- Joins a soft gripper to the sliding tube it hangs from, and passes its air. Heights are from the shoulder that presses on the gripper's rubber seal; up is toward the robot.
- Below: an M10 × 1 port, threaded from 2 to 8.5 mm down, with a hard floor at 10 mm and a 5 mm air hole. Tightened to 2 N m with a spanner. The seal is 14 mm across.
- Above: a tube, 6.94 mm across, with M7 × 0.75 from 1.7 to 9.2 mm up. Its 6 mm end must seat at 1.5 mm below the shoulder.
- Round the tube: a spring, 10 mm outside and 8.8 mm inside, standing from 6.5 to 21.5 mm up. Its coils close at 3.8 mm.
- A sleeve with a 7.6 mm mouth comes down 10 mm from 21.5 mm and must stop on metal.
- 3,000 a year; wiped daily.

Everything here is round except the spanner's grip, so it is turned from 12 mm hexagon bar, in brass, and nickel plated. The hexagon stays 6.5 mm long; its lower face presses the seal and its upper face carries the spring.

Above it a seat, 8.2 mm across and 5 mm long, centres the spring with 0.3 mm to spare all round. It also stops the sleeve at 11.5 mm, while the spring is still 5 mm long and its coils are open.

The tube's socket is 13 mm deep. Its first 5 mm are a plain 7.1 mm, so the thin seat carries no thread; M7 × 0.75 follows, and the floor seats the tube. From there a 4.2 mm hole passes the air.

The weakest ring that the spanner loads is the relief above the nose thread, 8.6 mm outside and 6.25 mm inside. Tightening twists it with 2,000 N mm / 90 mm³ = 22 MPa, which is low for brass.

CAD program (CadQuery, mm):

```python
"""Straight stem. Its socket clears the tube in the spring seat, and is tapped M7 x 0.75 below that."""

import math
import cadquery as cq

PORT_D = 10
M5_DRILL = 4.2
M7_D = 7
M7_DRILL = 6.25
NOSE_L = 10
NOSE_CHAMFER, NOSE_RELIEF_D, NOSE_RELIEF_L = 0.7, 8.6, 2
HEX_AF, HEX_CHAMFER, HEX_LAND = 12, 30, 0.96  # the corners are turned off to 0.96 of the flats
STRAIGHT_HEX_H = 6.5
SEAT_D = 8.2
SEAT_H = 5
SOCKET_D, SOCKET_L, SOCKET_TAP_L = 7.1, 13, 11


def hexagon(af, height):
    """A length of hexagon bar on z = 0, its corners on x and turned off below and above."""
    land, reach = HEX_LAND * af / 2, 0.6 * af
    bevel = (reach - land) * math.tan(math.radians(HEX_CHAMFER))
    turned = (
        cq.Workplane("XZ")
        .polyline([(0, 0), (land, 0), (reach, bevel), (reach, height - bevel), (land, height), (0, height)])
        .close()
        .revolve(360, (0, 0, 0), (0, 1, 0))
    )
    return cq.Workplane("XY").polygon(6, af / math.cos(math.radians(30))).extrude(height).intersect(turned)


def spigot(d, length, tip, relief_d, relief_l):
    """A male thread that hangs from z = 0, with its relief and lead-in."""
    return (
        cq.Workplane("XZ")
        .polyline([(0, 0), (0, -length), (d / 2 - tip, -length), (d / 2, tip - length), (d / 2, -relief_l),
                   (relief_d / 2, -relief_l), (relief_d / 2, 0)])
        .close()
        .revolve(360, (0, 0, 0), (0, 1, 0))
    )


def stem_head(hex_h, seat_h):
    """M10 x 1 nose, hexagon and spring seat."""
    seat = cq.Workplane("XY", origin=(0, 0, hex_h)).circle(SEAT_D / 2).extrude(seat_h)
    return (
        hexagon(HEX_AF, hex_h)
        .union(spigot(PORT_D, NOSE_L, NOSE_CHAMFER, NOSE_RELIEF_D, NOSE_RELIEF_L))
        .union(seat)
    )


result = (
    stem_head(STRAIGHT_HEX_H, SEAT_H)
    .faces(">Z").workplane(origin=(0, 0, 0)).hole(SOCKET_D, SEAT_H)
    .faces(">Z").workplane(origin=(0, 0, 0)).hole(M7_D, SOCKET_TAP_L)
    .faces(">Z").workplane(origin=(0, 0, 0)).hole(M7_DRILL, SOCKET_L)
    .faces(">Z").workplane(origin=(0, 0, 0)).hole(M5_DRILL)
)
```
